At the top of a garden recliner, a mesh sling 442 mm wide and 0.6 mm thick has to be joined to the 22 mm top bar of the back frame, which is straight for 362 mm and then curves away at both ends on a 75 mm radius. The mesh lies level with the front of the bar and stops 26 mm below the bar's axis; its edge bindings, each 1 mm thick, stop 44 mm below the axis in front and 62 mm below it behind. At worst the joint takes the sitter's whole 1,100 N, in sun and rain, and 100,000 are needed a year.

A strip of woven polyester, 1 mm thick, goes round the bar and is sewn to the mesh on both faces. It makes a closed tunnel, so the sling is threaded onto the frame before the frame is built in.

Each seam is 18 mm deep and starts where a binding stops: from 44 to 26 mm below the axis in front, and from 62 to 44 mm behind. No binding is buried under a seam, and the two seams lie next to each other instead of piling up.

Flat cloth can't follow the bar's corners. At the sling's full width the bar has already dropped by 12 mm, so the strip is notched by 22 mm at each edge where it rounds the bar. The 398 mm left carries 1,100 / 398 = 2.8 N per mm. The strip is small enough to be cut on a steel-rule die, notches included.

The model, in FreeCAD:

```python
"""Head sleeve.

The origin is on the bar's axis, midway along it. x runs up the back frame, y along the bar, and z to the front.
"""

import math

import FreeCAD as App
import Part
from FreeCAD import Vector

TUBE = 22
SLING_W = 442
MESH_T = 0.6
CLOTH_T = 1
SLEEVE_FRONT, SLEEVE_SEAM = 44, 18
SLEEVE_NOTCH = 22  # flat cloth can't follow the frame's corners


def centre_line(corners, radii):
    points = [Vector(x, 0, z) for x, z in corners]
    edges = []
    last = points[0]
    for before, corner, after, radius in zip(points, points[1:], points[2:], radii):
        back = (before - corner).normalize()
        ahead = (after - corner).normalize()
        half = back.getAngle(ahead) / 2
        setback = radius / math.tan(half)
        start = corner + back * setback
        end = corner + ahead * setback
        middle = corner + (back + ahead).normalize() * (radius / math.sin(half) - radius)
        edges.append(Part.LineSegment(last, start).toShape())
        edges.append(Part.Arc(start, middle, end).toShape())
        last = end
    edges.append(Part.LineSegment(last, points[-1]).toShape())
    return Part.Wire(edges)


ROUND_BAR = (TUBE + CLOTH_T) / 2
BEHIND_MESH = TUBE / 2 - MESH_T - CLOTH_T / 2
HEAD_SLEEVE_PATH = [
    (-SLEEVE_FRONT, ROUND_BAR),
    (ROUND_BAR, ROUND_BAR),
    (ROUND_BAR, -ROUND_BAR),
    (-22, -ROUND_BAR),
    (-SLEEVE_FRONT, BEHIND_MESH),
    (-SLEEVE_FRONT - SLEEVE_SEAM, BEHIND_MESH),
], [ROUND_BAR - 0.6, ROUND_BAR - 0.6, 8, 8]


def folded(corners, radii, width):
    """A strip of cloth that starts flat in z."""
    x, z = corners[0]
    profile = Part.makePolygon([
        Vector(x, -width / 2, z - CLOTH_T / 2),
        Vector(x, width / 2, z - CLOTH_T / 2),
        Vector(x, width / 2, z + CLOTH_T / 2),
        Vector(x, -width / 2, z + CLOTH_T / 2),
        Vector(x, -width / 2, z - CLOTH_T / 2),
    ])
    return centre_line(corners, radii).makePipeShell([profile], True, False)


notches = [
    Part.makeBox(TUBE, 2 * SLEEVE_NOTCH, 2 * TUBE, Vector(0, y - SLEEVE_NOTCH, -TUBE))
    for y in (-SLING_W / 2, SLING_W / 2)
]

sleeve = folded(*HEAD_SLEEVE_PATH, SLING_W).cut(notches)

result = sleeve
Part.show(result)
```
